Six equal wheels guide the carriage of a vacuum gate valve between two flat 304 walls, 31 mm apart. They roll up to 167 mm each way. When the valve is shut, four of them carry the gate's force into one wall.

Sizes along the axle, from the face of the carriage's ear:

- Axle pin: 7.97 mm diameter. Its head is 11 mm across and lies from 7.9 to 9.4 mm.
- Side wall: at 10 mm. It meets the flat walls in 3 mm inside radii.
- Load: 3.6 kN on four wheels, so 0.9 kN each, standing for long periods.
- Side thrust: up to 450 N on the carriage. The wheels must take it against the side walls, as there are no side rollers.
- The carriage may be in any position, and a wheel must never touch both flat walls at once.
- 1e-9 mbar, baked at 150 °C, 20,000 cycles, no grease.

Yearly need: 2,400.

A wheel of 30.4 mm leaves 0.6 mm in the 31 mm space, so it touches one wall at a time and rolls. Going nearly to the limit also keeps the contact pressure down.

The tread has 6 mm of flat width. Under 0.9 kN it presses with 0.418 × √(900 × 196,000/(6 × 15.2)) = 580 MPa. Soft 304 would yield under that, and a hard film on it would crack, so the wheel is turned from 17-4PH and aged. Tread and bore are cut in one chucking to run true, and the bore is honed to 8 mm after ageing. A 2 µm DLC film replaces grease.

The wall bears the same 580 MPa, and it is soft 304, which starts to yield under a roller at about 1.7 × 210 = 360 MPa. So the wheels will mark it where they stand. The contact is only 0.33 mm wide, and over that width the wheel sinks in by 0.165²/(2 × 15.2) = 0.0009 mm. A mark that starts about 1 µm deep does not hinder rolling, but how far it grows in 20,000 cycles is still to be tested.

The outer edge has a 3.5 mm radius because a sharp one would ride up the 3 mm bend in the wall's corner. The wheel is 9.5 mm wide, but only 7.5 mm at the hub. The 14 mm recess this leaves takes in the pin's head, so the wheel's coated face meets the side wall and carries the thrust.

The part in OpenSCAD (millimetres):

```openscad
// Wheel.

$fn = 96;

PIN_D = 8;
WHEEL_D = 30.4;
WHEEL_W = 9.5;
WHEEL_R = 3.5;
WHEEL_HUB = 7.5;
WHEEL_CUP = 14;
eps = 0.01;

module rod(d, start, end) {
    translate([0, 0, min(start, end)])
        cylinder(d = d, h = abs(end - start));
}

// Disc with its top rim rounded
module rounded_disc(d, h, r) {
    rotate_extrude()
        hull() {
            square([d / 2, h - r]);
            square([d / 2 - r, h]);
            translate([d / 2 - r, h - r])
                circle(r);
        }
}

difference() {
    rounded_disc(WHEEL_D, WHEEL_W, WHEEL_R);
    rod(PIN_D, -eps, WHEEL_W + eps);
    rod(WHEEL_CUP, WHEEL_HUB, WHEEL_W + eps);
}
```
